At each corner of a mobile machine base, this piece clamps a wooden board down onto a steel shelf. The datum is the inner faces of the two upright walls that meet there. Each wall is 3.4 mm thick and has a slot, open at the top, from 118 to 139 mm along; the slots have to locate the piece. Bolt heads stand up to 3.3 mm in from some walls. Three M8 countersunk screws, with 90° heads 15.8 mm across, pass through at (25, 25), (31, 117) and (117, 31) mm, pulling with up to about 1.1 kN. Their holes in the board are 9.5 mm, countersunk at 90° to 12 mm. A machine may stand on top, so the heads must be flush within 0.3 mm. The same piece serves all four corners, 20,000 a year.

One piece for four corners means that the outline has to mirror about its diagonal. It is a triangle with clipped ends that reaches 153 mm along each wall, with a tab on each of those two sides. The tabs are 19.5 mm wide, 0.75 mm free on each side in their slots, and end flush with the walls' outer faces. The other edges stay 3.5 mm inside the walls and pass the bolt heads.

It is 2.66 mm S355, pierced, coined and blanked in a progressive die, which 20,000 a year justify, then powder coated. The screw heads are deeper than the sheet. A full countersink would end in a knife edge, so the holes are 13.5 mm and the cones open to 17.1 mm. That leaves a straight land of 0.9 mm, and the heads' lower part sits in the wood.

CAD program (FreeCAD, mm):

```python
"""Top plate."""

import FreeCAD as App
import Part
from FreeCAD import Vector

T, THIN = 3.42, 2.66  # 10 and 12 gauge
EDGE_R = 2
PANEL_GAP = 3.5  # clears the bolt heads, and the bend where the walls meet
LEG = 153
CLIP = 28
SLOT_FROM = 118
SLOT_TO = 139
SCREWS = [(25, 25), (31, 117), (117, 31)]
TAB_PLAY = 0.75
TOP_HOLE, TOP_SINK = 13.5, 17.1  # seat of an ISO 7046 M8 head
TOP_SIDE = [(SLOT_FROM + TAB_PLAY, PANEL_GAP), (SLOT_FROM + TAB_PLAY, -T),
            (SLOT_TO - TAB_PLAY, -T), (SLOT_TO - TAB_PLAY, PANEL_GAP),
            (LEG, PANEL_GAP), (LEG, CLIP)]
TOP_PLATE = [(PANEL_GAP, PANEL_GAP), *TOP_SIDE, *[(y, x) for x, y in reversed(TOP_SIDE)]]

outline = Part.makePolygon([Vector(x, y, 0) for x, y in TOP_PLATE + TOP_PLATE[:1]])
plate = Part.Face(outline).extrude(Vector(0, 0, THIN))
plate = plate.makeFillet(EDGE_R, [e for e in plate.Edges if e.BoundBox.ZLength > THIN / 2])

for x, y in SCREWS:
    plate = plate.cut(Part.makeCylinder(TOP_HOLE / 2, THIN, Vector(x, y, 0)))
    # a 90 degree cone is as deep as its radius
    plate = plate.cut(Part.makeCone(0, TOP_SINK / 2, TOP_SINK / 2, Vector(x, y, THIN - TOP_SINK / 2)))

result = plate
Part.show(result)
```
